The base plate of a rover's tilting camera head; everything on the head stands on it.

- Datum: middle of the tilt axis, level with the plate's underside; x left, y rear.
- Tilt pins: one at each end, in steel ears with inner faces at x = ±65.8. Their nuts and threads reach in to x = ±62.8.
- Pellet sleeves and ear plates: M3 at x = ±50, y = −15, 15 and 37. These locate them.
- Camera seat: M3 at (±20, −17).
- Servo bracket: M3 at (−21, 19) and (−21, 35).
- Laser holder: 2.2 mm screws at (−58, −27) and (−46, −27).
- Tilt rod: sweeps through the plate's level from x = 2 to 16, behind y = 34.
- Load: a hand's 50 N at the middle.
- The turntable passes close below. Keep the head light. One a year.

The head has to stay light, so the plate is 5 mm plywood, 130 × 74 mm. It is laser-cut, with its countersinks cut from below.

The cut-outs make room for the tilt pins and the rod. A notch 3 mm deep and 8 mm wide in each end clears the tilt pins' nuts. A slot 23 mm wide, open at the rear and starting at y = 27, lets the tilt rod through over its whole travel. The slot leaves 59 mm of depth at mid-span, where the hand's load gives 50 N × 130 mm / 4 over 246 mm³ = 6.6 MPa.

Holes for sleeves and ear plates are 3.2 mm, because they set the alignment of barrels and pins. Those for camera seat and servo bracket are 3.4 mm and countersunk underneath, so their heads lie flush above the turntable. The laser holder's small screws get plain 2.4 mm holes.

CAD program (build123d, mm):

```python
"""Platform."""

from build123d import *

TURRET_PLY = 5
M3_CLOSE = 3.2
M3_CLEAR = 3.4
M3_SINK = 6.8  # ISO 10642 head
TAPPING_CLEAR = 2.4
PLATFORM_W, PLATFORM_Y = 130, (-32, 42)
PIN_NOTCH, ROD_NOTCH_X, ROD_NOTCH_Y = (3, 8), (-6, 17), 27
TILT_SERVO_AT = (-6, 27, 30)
TILT_BRACKET_HOLES = (15, 16)
GUN_X = 50
SLEEVE_SCREW_Y = (-15, 15, 37)
SEAT_Y = -17
SEAT_SCREW_PITCH = 40
HOLDER_SCREWS = ((-58, -27), (-46, -27))
SIDES = (1, -1)


def frame(at, z=(0, 0, 1), x=None):
    return Plane(at, x_dir=x, z_dir=z).location


TILT_BRACKET_SCREWS = [(TILT_SERVO_AT[0] - TILT_BRACKET_HOLES[0], TILT_SERVO_AT[1] + s * TILT_BRACKET_HOLES[1] / 2) for s in SIDES]
SEAT_SCREWS = [(s * SEAT_SCREW_PITCH / 2, SEAT_Y) for s in SIDES]
GUN_SCREWS = [(s * GUN_X, y) for s in SIDES for y in SLEEVE_SCREW_Y]


def platform_outline():
    with BuildSketch() as outline:
        with Locations((0, sum(PLATFORM_Y) / 2)):
            Rectangle(PLATFORM_W, PLATFORM_Y[1] - PLATFORM_Y[0])
        with Locations(*[(s * PLATFORM_W / 2, 0) for s in SIDES]):  # room for the tilt pins' nuts
            Rectangle(2 * PIN_NOTCH[0], PIN_NOTCH[1], mode=Mode.SUBTRACT)
        with Locations((ROD_NOTCH_X[0], ROD_NOTCH_Y)):
            Rectangle(ROD_NOTCH_X[1] - ROD_NOTCH_X[0], PLATFORM_Y[1], align=(Align.MIN, Align.MIN), mode=Mode.SUBTRACT)
        with Locations(*GUN_SCREWS):
            Circle(M3_CLOSE / 2, mode=Mode.SUBTRACT)
    return outline.sketch


with BuildPart() as platform:
    extrude(platform_outline(), TURRET_PLY)
    with Locations(*[frame((x, y, 0), (0, 0, -1)) for x, y in SEAT_SCREWS + TILT_BRACKET_SCREWS]):
        CounterSinkHole(M3_CLEAR / 2, M3_SINK / 2, counter_sink_angle=90)
    with Locations(*HOLDER_SCREWS):
        Hole(TAPPING_CLEAR / 2)

result = platform.part
```
